A robot's bumper rail slides back when it touches something. On the left it rides on a post at the blower's side. Coordinates: x from the robot's middle, y rearward, z up from the ground.
- Mounting: M6 screws at (y -403, z 334) and (-380, 320), against the plane x 314.
- The rail's underside is at z 422. Two 6 mm guide screws hang from it at x 346, y -409 and -381.
- Travel: 40 mm rearward. On the way the rail needs 4 mm of play to each side; at rest it must centre itself.
- A spring hooks to the rail at (328, -334, 430) and pulls it forward with 10 to 28 N. The post holds the spring's other end, 90 mm further forward.
- A trim cover is held by 4.2 mm screws at y -391, z 360 and 385.
- Load at the end of travel: 350 N rearward.
- Salted snow; 2,000 a year.

Guide, spring hook and mounting face lie in three planes, so I fold them from one 3 mm blank of S235 and powder-coat it.

The upright web lies on the mounting plane. At the top it turns outward into a flange at z 421.8, just under the rail. The flange's slot is 14 mm wide, which gives the 6 mm screws their 4 mm of play each way. Both slot ends are right-angled Vs: the spring draws the front screw into the first, and that centres the rail without further parts. The rear V ends the travel.

A narrow tab turns up at the front, at y -424, and holds the spring in a 3 mm hole. Another flange turns outward along the web's front edge and stiffens it.

At the upper mounting screw, 350 N acting 86 mm higher bends the web with 30,100 / 1,300 = 23 MPa, and its 30 mm offset twists it with 10,700 / 174 = 61 MPa. The spring's and the trim's holes are drilled in a jig.

The top flange's front outer corner, at x 360 and y -420, is rounded by 15 mm in the blank. With the rail pushed fully back, a square steel corner would stand 12 mm outside the rail's rounded one, where it can hurt a leg. The round leaves about 7 mm of steel round the slot; the edge still stands out 7 mm, but blunt.

The model, in build123d:

```python
"""Left bumper post. Web against the side cover, a front flange, a top flange with the slot for the rail's screws, and a tab for its spring.
The left slot ends in two Vs, which centre the rail: the springs draw it into the first."""

import math
from build123d import *

CLEAR = {3: 3.4, 4: 4.5, 5: 5.5, 6: 6.6, 8: 9, 10: 11, 12: 13}  # clearance holes by thread
SIDES = (1, -1)  # left, right
MOUTH_X = 298
SIDE_T = 2
SIDE_X = MOUTH_X + SIDE_T
SIDE_DEPTH = 14
RAIL_PLAN = [(360, -319, 14), (316, -319, 14), (316, -452, 50), (-316, -452, 50), (-316, -319, 14), (-360, -319, 14), (-360, -500, 95), (-170, -510, 300), (170, -510, 300), (360, -500, 95)]
RAIL_LOW = 422
BUMPER_TRAVEL = 40  # at the 0.3 m/s that it drives with the blower on: 7 until a switch trips, 9 until the brakes bite, 15 sliding on snow
RAIL_X = 346
RAIL_GUIDES = (-409, -381)
RAIL_SLOT = 14  # 4 of play each way for a blow from the side or on one corner, and for the 2.5 that the rail shrinks in frost
RAIL_SPRING_X = 328
RAIL_SPRING_Z = 430
RAIL_TAB_Y = -424
POST_FRONT, POST_REAR, POST_LOW, POST_T = -422, -366, 297, 3
POST_X = SIDE_X + SIDE_DEPTH
POST_SCREWS = [(-403, 334), (-380, 320)]
TRIM_SCREWS = [(-391, 360), (-391, 385)]


def neighbours(corners):
    """Each corner with its radius and the unit ways to the corner before and after it."""
    points = [Vector(c[0], c[1]) for c in corners]
    for k, (corner, p) in enumerate(zip(corners, points)):
        yield p, corner[2] if len(corner) > 2 else 0, (points[k - 1] - p).normalized(), (points[(k + 1) % len(points)] - p).normalized()


def outline(corners, plane=Plane.XY):
    """A face through corners (u, v) or (u, v, radius)."""
    ends, edges = [], []
    for p, r, back, on in neighbours(corners):
        half = math.radians(back.get_angle(on)) / 2
        ends.append((p + back * (r / math.tan(half)), p + on * (r / math.tan(half))))
        if r:
            edges.append(Edge.make_three_point_arc(ends[-1][0], p + (back + on).normalized() * (r / math.sin(half) - r), ends[-1][1]))
        edges.append(len(ends))
    edges = [Edge.make_line(ends[e - 1][1], ends[e % len(ends)][0]) if isinstance(e, int) else e for e in edges]
    return plane.location * Face(Wire(edges))


def oblong(u0, v0, u1, v1, r=0):
    return [(u0, v0, r), (u1, v0, r), (u1, v1, r), (u0, v1, r)]


def block(x0, x1, y0, y1, z0, z1):
    return Solid.make_box(abs(x1 - x0), abs(y1 - y0), abs(z1 - z0), Plane((min(x0, x1), min(y0, y1), min(z0, z1))))


def peg(at, d, h0, h1, draft=0.0, plane=Plane.XY):
    """A round solid, d across at h0, that widens by its draft toward h1."""
    start = Plane(plane.from_local_coords((at[0], at[1], h0)), x_dir=plane.x_dir, z_dir=plane.z_dir * math.copysign(1, h1 - h0))
    if not draft:
        return Solid.make_cylinder(d / 2, abs(h1 - h0), start)
    return Solid.make_cone(d / 2, d / 2 + abs(h1 - h0) * math.tan(math.radians(draft)), abs(h1 - h0), start)


def band(path, t, radius):
    """The corners of a bent sheet's section, from its middle line and inside radius."""
    sides = [[], []]
    for k, (p, _, back, on) in enumerate(neighbours(path)):
        back, on = -on if k == 0 else back, -back if k == len(path) - 1 else on
        normal = Vector(UP).cross(on - back).normalized()
        reach = t / 2 / normal.dot(Vector(UP).cross(on))
        for corners, s in zip(sides, SIDES):
            q = p + normal * (s * reach)
            corners.append((q.X, q.Y, 0 if k in (0, len(path) - 1) else radius + t * (s * on.cross(back).Z < 0)))
    return sides[0] + sides[1][::-1]


def slab(corners, h0, h1, plane=Plane.XY):
    return Solid.extrude(outline(corners, plane.offset(h0)), plane.z_dir * (h1 - h0))


def holes(points, d, h0, h1, plane=Plane.XY):
    return [peg(at, d, h0, h1, 0, plane) for at in points]


def handed(part, side):
    """The left piece, or its mirror image for the right."""
    return part if side > 0 else part.mirror(Plane.YZ)


UP = (0, 0, 1)
ACROSS = Plane.YZ  # sketches in (y, z), heights along +x
FACING = Plane.XZ  # sketches in (x, z), heights along -y
POST_TOP = RAIL_LOW - 0.2
side = 1

x, z, t = POST_X + POST_T / 2, POST_TOP - POST_T / 2, POST_T
front, rear, half = RAIL_GUIDES[0] - 3, RAIL_GUIDES[1] + BUMPER_TRAVEL + 3, RAIL_SLOT / 2
web = [(POST_FRONT, POST_LOW + 12), (POST_FRONT + 8, POST_LOW + 12), (POST_FRONT + 20, POST_LOW, 6), (POST_REAR + 2, POST_LOW, 6), (POST_REAR + 2, 388, 10), (rear + 9, 411), (rear + 9, 430),
       (POST_FRONT + 2, 430), (POST_FRONT + 2, 413), (POST_FRONT + 9, 413), (POST_FRONT + 9, 409), (POST_FRONT, 409)]
vee = lambda y, way: [(RAIL_X + way * u, y + way * (abs(u) - 3 * (math.sqrt(2) - 1)), 2) for u in (-half, 0, half)]
guide = vee(front, 1) + vee(rear, -1) if side > 0 else oblong(RAIL_X - half, front, RAIL_X + half, rear, 2)
with BuildPart() as post:
    add(slab(band([(x, 280), (x, z), (RAIL_PLAN[0][0], z)], t, 3), 300, 440, FACING))
    add(slab(web, 300, 370, ACROSS), mode=Mode.INTERSECT)
    fillet(post.edges().filter_by(Axis.Z).group_by(Axis.X)[-1].sort_by(Axis.Y)[:1], 15)  # the top flange's front outer corner, which stands out when the rail is pushed back
    add(block(POST_X - 1, POST_X + 5, POST_FRONT - 1, POST_FRONT + 6, POST_LOW, 410), mode=Mode.SUBTRACT)
    add(slab(band([(x, POST_FRONT + 7), (x, POST_FRONT + t / 2), (POST_X + 20, POST_FRONT + t / 2)], t, 3), POST_LOW + 12, 409))
    add(slab(band([(POST_FRONT + 4, z), (RAIL_TAB_Y - t / 2, z), (RAIL_TAB_Y - t / 2, RAIL_SPRING_Z + 5)], t, 3), RAIL_SPRING_X - 4.5, RAIL_SPRING_X + 4.5, ACROSS))
    add([h for points, d in ((POST_SCREWS, CLEAR[6]), (TRIM_SCREWS, CLEAR[4])) for h in holes(points, d, POST_X, POST_X + t, ACROSS)], mode=Mode.SUBTRACT)
    add([slab(guide, z - 2, z + 2), peg((RAIL_SPRING_X, RAIL_SPRING_Z), 3, -RAIL_TAB_Y, t - RAIL_TAB_Y, 0, FACING)], mode=Mode.SUBTRACT)

result = handed(post.part, side)
```
